We need the rod that keeps a palletizer's wrist level as its lower arm leans. It joins a fixed pin on the turret to a pin on a lever at the elbow. The pins are parallel, exactly 1,250 mm apart and in one plane.

At each end the rod carries two tapered bearings 32008 (40 × 68 × 19), set back to back about a spacer, each with a 50 × 68 × 7 seal outside it. The seals' outer faces are 60 mm apart, and the part that holds the pin starts 33 mm from the rod's middle plane.

The load is up to 20 kN, push as well as pull, and it changes with every bag. The rod must not add noticeable spring. Fitters grease the bearings on site, in a dusty hall. 300 a year.

Push decides the section, since a rod this long buckles before it crushes. The shank is 40 by 32 mm with rounded edges. In ductile iron it buckles at about π² × 169,000 × 98,000 / 1,250² = 105 kN, five times the load. Direct stress is only about 16 MPa. In aluminium the same section would buckle at less than half that load and stretch more than twice as much.

It is sand cast flat, with the shank widening smoothly into eyes 96 across and 60 wide. Each eye is bored 26 deep from both sides for a bearing and its seal, and the 8 mm left between is the shoulder for the outer rings. About 14 mm of wall remains round the bearings. The shank lies in the eyes' middle plane, so the load does not bend it.

A plugged M6 way at each end leads grease in between the bearings. Two 8 mm holes in the shank hold the casting in its fixture.

The model, in CadQuery:

```python
"""Lower rod."""

import math
import cadquery as cq

LOWER_L = 1250
DRAFT = 1
TIGHT = 0.04  # a seat that a bearing's ring is pressed into is bored so much under, P7
LEAD_IN = 0.8
SLOPE = math.tan(math.radians(DRAFT))

# ISO 355 32008
BEARING_OUTSIDE = 68
BEARING_WIDTH = 19
SEAL_WIDTH = 7
SHOULDER = 58
EYE_HALF = 30

EYE_R = 44
BARREL_R = 48
WEB_HALF = 16
NECK_X, NECK_Z, NECK_R = 20, 110, 200


def rod_outline(y):
    """The rod's closed outline at y, moved inward by the draft from the middle."""
    inset = abs(y) * SLOPE
    r, hollow = EYE_R - inset, NECK_R + inset
    # the flank leaves the eye at this angle and turns by as much at the neck
    a = math.atan2(NECK_Z, NECK_X) - math.acos(EYE_R / math.hypot(NECK_X, NECK_Z))
    cx, cz = NECK_X + NECK_R, NECK_Z + NECK_R * math.tan(a / 2)
    ex, ez = r * math.cos(a), r * math.sin(a)
    fx, fz = cx - hollow * math.cos(a), cz - hollow * math.sin(a)
    mx, mz = cx - hollow * math.cos(a / 2), cz - hollow * math.sin(a / 2)
    sx = cx - hollow
    return (
        cq.Workplane("XZ", origin=(0, y, 0))
        .moveTo(ex, ez)
        .lineTo(fx, fz)
        .threePointArc((mx, mz), (sx, cz))
        .lineTo(sx, LOWER_L - cz)
        .threePointArc((mx, LOWER_L - mz), (fx, LOWER_L - fz))
        .lineTo(ex, LOWER_L - ez)
        .threePointArc((0, LOWER_L + r), (-ex, LOWER_L - ez))
        .lineTo(-fx, LOWER_L - fz)
        .threePointArc((-mx, LOWER_L - mz), (-sx, LOWER_L - cz))
        .lineTo(-sx, cz)
        .threePointArc((-mx, mz), (-fx, fz))
        .lineTo(-ex, ez)
        .threePointArc((0, -r), (ex, ez))
        .close()
        .val()
    )


def spun(plane, points, origin=(0, 0, 0)):
    """A half section (radius, height), revolved."""
    return (
        cq.Workplane(plane, origin=origin)
        .polyline(points)
        .close()
        .revolve(360, (0, 0, 0), (0, 1, 0))
    )


# A cast plate, drafted from its middle, with rounded edges
web = cq.Workplane(
    obj=cq.Solid.makeLoft([rod_outline(y) for y in (-WEB_HALF, 0, WEB_HALF)], True)
)
web = web.faces("<Y or >Y").edges().fillet(8)

# A cast barrel about each eye, drafted both ways from its middle
end_r = BARREL_R - EYE_HALF * SLOPE
barrel = spun(
    "XY",
    [(0, -EYE_HALF), (end_r, -EYE_HALF), (BARREL_R, 0), (end_r, EYE_HALF), (0, EYE_HALF)],
)
barrel = barrel.faces("<Y or >Y").edges().fillet(3)

# Seats for two bearings and their seals, one from each side, with a shoulder between
seat_r = (BEARING_OUTSIDE - TIGHT) / 2
land = EYE_HALF - BEARING_WIDTH - SEAL_WIDTH
seats = spun(
    "XY",
    [
        (0, -EYE_HALF),
        (seat_r + LEAD_IN, -EYE_HALF),
        (seat_r, -EYE_HALF + LEAD_IN),
        (seat_r, -land),
        (SHOULDER / 2, -land),
        (SHOULDER / 2, land),
        (seat_r, land),
        (seat_r, EYE_HALF - LEAD_IN),
        (seat_r + LEAD_IN, EYE_HALF),
        (0, EYE_HALF),
    ],
)

# At each end of a link, a plugged way leads in between the two bearings.
# A blind thread is drilled three pitches deeper.
way_in = BARREL_R + 1 - SHOULDER / 2
grease = spun(
    "XZ",
    [(0, 0), (3, 0), (3, 8), (2.5, 8), (2.5, 11), (2.25, 11), (2.25, way_in), (0, way_in)],
    origin=(0, 0, -BARREL_R),
)

# Holes through a casting, by which it is screwed to its fixture
tooling = (
    cq.Workplane("XZ")
    .pushPoints([(0, 90), (0, LOWER_L - 90)])
    .circle(4)
    .extrude(2 * EYE_HALF, both=True)
)

result = (
    web.union(barrel)
    .union(barrel.translate((0, 0, LOWER_L)))
    .cut(seats)
    .cut(seats.translate((0, 0, LOWER_L)))
    .cut(grease)
    .cut(grease.mirror("XY", (0, 0, LOWER_L / 2)))
    .cut(tooling)
)
```
